- Keeps a tractor's front wheel centred in its fork, one on each side of the wheel.
- Measured from the wheel's middle, along the axle: the bearing's face is at 35 mm and the fork leg's inner face at 45 mm.
- Axle: 19.98 mm, standing still.
- Bearing: the inner ring stands still and is 28.6 mm across; the outer ring turns and starts at 29 mm.
- The axle nut clamps leg, spacer and inner ring together with up to 20 kN.
- Splashed from wet floors.
- 120 a year.

The clamping force has to pass through the bearing's inner ring and never touch the outer one. That sets the diameter: 27 mm leaves 1 mm to the turning ring on each side, and even pushed off centre by the play in its bore the spacer stays on the inner ring.

The bore of 20.4 mm slides over the axle without a fit to hold. Length is 10 mm, the gap between bearing and leg, and both faces are turned square because they align the bearing.

Between bore and outside there are 246 mm² of steel, so 20 kN gives 81 MPa, which S235 bears. The ring is drilled, faced and parted off round bar in one set-up, tumbled to take off the burrs, and zinc plated against the splash.

CAD program (FreeCAD, mm):

```python
"""Outer spacer. z runs along the axle, from 0 at the bearing's face, 35 mm from the wheel's middle."""

import FreeCAD as App
import Part
from FreeCAD import Vector

FRONT_TYRE_W = 70
FORK_GAP = 90


def disc(d, z0, z1):
    return Part.makeCylinder(d / 2, z1 - z0, Vector(0, 0, z0))


SPACER_D = 27
SPACER_BORE = 20.4
OUTER_SPACER_L = (FORK_GAP - FRONT_TYRE_W) / 2
outer = SPACER_D
bore = SPACER_BORE
length = OUTER_SPACER_L

part = disc(outer, 0, length).cut(disc(bore, 0, length))

result = part
Part.show(result)
```
